The barrel takes the cable's conductor in a 200 A lug, and a lineman crimps it on site. Measure x along the cable from the connector's bushing axis, negative towards the cable.

At x = −16 mm it joins a copper head, 16 mm across, and must pass the full current across that face. The conductor is 2 AWG stranded: 33.6 mm², about 7.4 mm across. It needs at least 45 mm of crimping length. Lug and cable are then pushed through a greased rubber bore that stretches to 16 mm. The shielded space ends at x = −92 mm; stop at least 15 mm short of it. Copper is too dear for this length of metal. Quantity: 200,000 a year.

Aluminium 1350 conducts well, crimps softly and costs far less than copper. Joining it to the head is the difficulty, since a bolted face between the two metals would loosen and corrode. The barrel starts as a solid, over-long slug and is friction-welded across the full 16 mm face, 201 mm². Only then is the flash turned off and the bore drilled.

The bore is 8.2 mm, which gives the strands 0.8 mm of room, and 46 mm deep. The drill's point stops 5.5 mm short of the weld. The wall is 3.9 mm, or 148 mm² of metal: 200 / 148 = 1.4 A/mm².

The barrel ends at x = −70, well inside the shielded space. A 1 mm chamfer inside the mouth leads the strands in, and one outside eases the rubber over it. The surface is tinned.

The part in build123d (millimetres):

```python
"""Lug barrel."""

from math import radians, tan
from build123d import *

LUG_R = 8
WELD_X = -16
BARREL_X = -70
LUG_EDGE = 1
CONDUCTOR_D, CONDUCTOR_DEPTH = 8.2, 46
DRILL_POINT = 1 / tan(radians(59))


def spun(axis, *rows):
    """A half section turned about X or Y. Rows are (along, radius), or (along, radius, corner radius)."""
    corners = [Vector(row[0], row[1]) if axis == Axis.X else Vector(row[1], row[0]) for row in rows]
    with BuildPart() as body:
        with BuildSketch() as half:
            Polygon(*corners, align=None)
            for corner, row in zip(corners, rows):
                if len(row) == 3:
                    fillet(half.vertices().sort_by_distance(corner)[0], row[2])
        revolve(axis=axis)
    return body.part


r, bottom = CONDUCTOR_D / 2, BARREL_X + CONDUCTOR_DEPTH

result = spun(Axis.X, (WELD_X, 0), (WELD_X, LUG_R), (BARREL_X + LUG_EDGE, LUG_R), (BARREL_X, LUG_R - LUG_EDGE),
            (BARREL_X, r + LUG_EDGE), (BARREL_X + LUG_EDGE, r), (bottom, r), (bottom + r * DRILL_POINT, 0))
```
